Four 6 mm air hoses inside a robot arm need a fixed point from which they can loop forward to a moving tool shaft, and this part provides it, on top of a bearing bracket. With the bracket's top face and bearing axis as origin and x toward the tool, there are M5 threads at (0, ±29), a 42 mm round boss 33 mm high between them, and a motor ahead from x = 49 that is 125 mm high; the hoses need four M12 x 1 bulkhead unions with 18 mm nuts, facing forward above that motor, under a roof at about 240 mm. A 22 mm cable bundle also rises past y = 38 and needs a loose guide at a height of 137 mm. The loads are only hose and cable pull, in an arm that swings fast; 500 a year.

The loads are small, but the unions must stand high, so a single bent strip is enough. It is 3 mm 5052-H32, cut by laser and bent once with a 3 mm inside radius.

The foot is forked round the boss: a 44 mm slot clears the 42 mm boss by 1 mm a side, and leaves two prongs 14 mm wide for the M5 screws at y = ±29.

The upright's front face is at x = 36, 13 mm behind the motor. It rises to 196 mm. The unions sit in 12.5 mm holes at heights of 157 and 183 mm, so both rows clear the 125 mm motor. They are 26 mm apart each way, which leaves room for the 18 mm nuts.

The strip narrows from 72 mm at the foot to 52 mm at the top. The cable bundle at y = 38 rises behind it, just outside its edge. One 5.5 mm hole at 137 mm takes the clip that guides it.

The part in FreeCAD (millimetres):

```python
"""Hose post. It holds the unions from which the hoses loop to the quill, and the motor cables' guide."""

import FreeCAD as App
import Part
from FreeCAD import Vector


def both(points):
    """Each point and its mirror image across the first axis."""
    return [(u, side * v) for u, v in points for side in (1, -1)]


CLEAR = {3: 3.4, 4: 4.5, 5: 5.5, 6: 6.6, 8: 9, 10: 11, 12: 13.5}
PORT_HOLE = 12.5
DECK_CORNER = 4
STAGE_BOSS_D = 42


class POST:  # for the hoses, from the bearing's axis and the bracket's top face
    t = 3
    radius = 3
    heel = -10
    face = 36
    width = 72
    top_width = 52
    taper = (20, 120)
    height = 196
    fork = STAGE_BOSS_D + 2
    holes = both([(0, 29)])


UNIONS = both([(183, 13), (157, 13)])  # in the post: height, y


class CABLE_GUIDE:  # the clip on the post, loose on the cable bundle; its hole: height, y
    screw = 5
    hole = (137, 17.5)


def outline(points):
    return Part.Face(Part.makePolygon(points + points[:1]))


def drill(shape, d, depth, places, direction):
    return shape.cut([Part.makeCylinder(d / 2, depth, place, direction) for place in places])


def post_edge():
    """One edge of the upright: height, y."""
    return [(POST.taper[0], POST.width / 2), (POST.taper[1], POST.top_width / 2), (POST.height, POST.top_width / 2)]


p, t = POST, POST.t
edge = [(0, p.width / 2), *post_edge()]

side = [(p.heel, 0), (p.face, 0), (p.face, p.height), (p.face - t, p.height), (p.face - t, t), (p.heel, t)]
post = outline([Vector(x, -p.width / 2, z) for x, z in side]).extrude(Vector(0, p.width, 0))
for (x, z), radius in (((p.face - t, t), p.radius), ((p.face, 0), p.radius + t)):
    corner = [e for e in post.Edges if abs(e.CenterOfMass.x - x) < 0.01 and abs(e.CenterOfMass.z - z) < 0.01]
    post = post.makeFillet(radius, corner)

front = [(y, z) for z, y in edge] + [(-y, z) for z, y in edge[::-1]]
post = post.common(outline([Vector(-p.face, y, z) for y, z in front]).extrude(Vector(2 * p.face, 0, 0)))
top_corners = [
    e for e in post.Edges
    if abs(e.CenterOfMass.z - p.height) < 0.01 and abs(abs(e.CenterOfMass.y) - p.top_width / 2) < 0.01
]
post = post.makeFillet(DECK_CORNER, top_corners)

# the foot is forked round the bracket's boss
r = p.fork / 2
a, b = Vector(2 * p.heel, -r, 0), Vector(0, -r, 0)
c, d = Vector(0, r, 0), Vector(2 * p.heel, r, 0)
slot = Part.Wire([
    Part.LineSegment(a, b).toShape(),
    Part.Arc(b, Vector(r, 0, 0), c).toShape(),
    Part.LineSegment(c, d).toShape(),
    Part.LineSegment(d, a).toShape(),
])
post = post.cut(Part.Face(slot).extrude(Vector(0, 0, t)))

post = drill(post, CLEAR[5], t, [Vector(x, y, t) for x, y in p.holes], Vector(0, 0, -1))
post = drill(post, PORT_HOLE, t, [Vector(p.face, y, z) for z, y in UNIONS], Vector(-1, 0, 0))
post = drill(post, CLEAR[CABLE_GUIDE.screw], t, [Vector(p.face - t, *CABLE_GUIDE.hole[::-1])], Vector(1, 0, 0))

result = post
Part.show(result)
```
